Two sheet-steel walls form the case of a door bolt. This part ties them together at a fixed distance, and in one position it also stops the moving bolt.

- Walls: inner faces 13 mm apart, each 1.2 mm thick, with 2.6 mm holes in line.
- Worst load: 560 N sideways, spread over the middle 12.7 mm, when someone forces the thumbturn with the bolt withdrawn.
- The case slides into a round bore, so nothing may stand more than 2 mm outside the walls.
- The joint is permanent and made after the case is filled and closed.
- Indoors in a door; 73,000 openings.
- Three go into each set: 450,000 a year.

At 450,000 a year this is a cold-headed part from C10C wire, soft enough for its ends to be set without cracking.

The shank is 4 mm across and 13 mm long; its shoulders hold the walls apart. Taken as a beam resting on the walls, it sees 560 x 13 / 8 = 910 N mm, and 910 / 6.3 = 145 MPa.

A 2.5 mm tail at each end passes through the wall. Each carries 280 N, or 57 MPa in shear. The tails are set into heads 3.8 mm across and 0.7 mm high, which cover the 2.6 mm holes and stay well inside the 2 mm allowed. Before setting, each tail stands 1.6 mm out of the wall to supply the metal for its head.

Both ends are the same, so it cannot be fitted the wrong way round. Zinc plating keeps off rust.

The part in CadQuery (millimetres):

```python
"""Spacer rivet."""

import cadquery as cq

CASE_T = 1.2
CASE_IN = 6.5
RIVET_D = 4
RIVET_TAIL = 2.5
RIVET_HEAD = (3.8, 0.7)

staked = True

out, (head_d, head_t) = CASE_IN + CASE_T, RIVET_HEAD
end = out + head_t * (1 if staked else (head_d / RIVET_TAIL) ** 2)

result = (
    cq.Workplane("XY")
    .circle(RIVET_D / 2)
    .extrude(CASE_IN, both=True)
    .union(cq.Workplane("XY").circle(RIVET_TAIL / 2).extrude(end, both=True))
)
if staked:
    head = cq.Workplane("XY").workplane(offset=out).circle(head_d / 2).extrude(head_t)
    result = result.union(head).union(head.mirror("XY"))
```
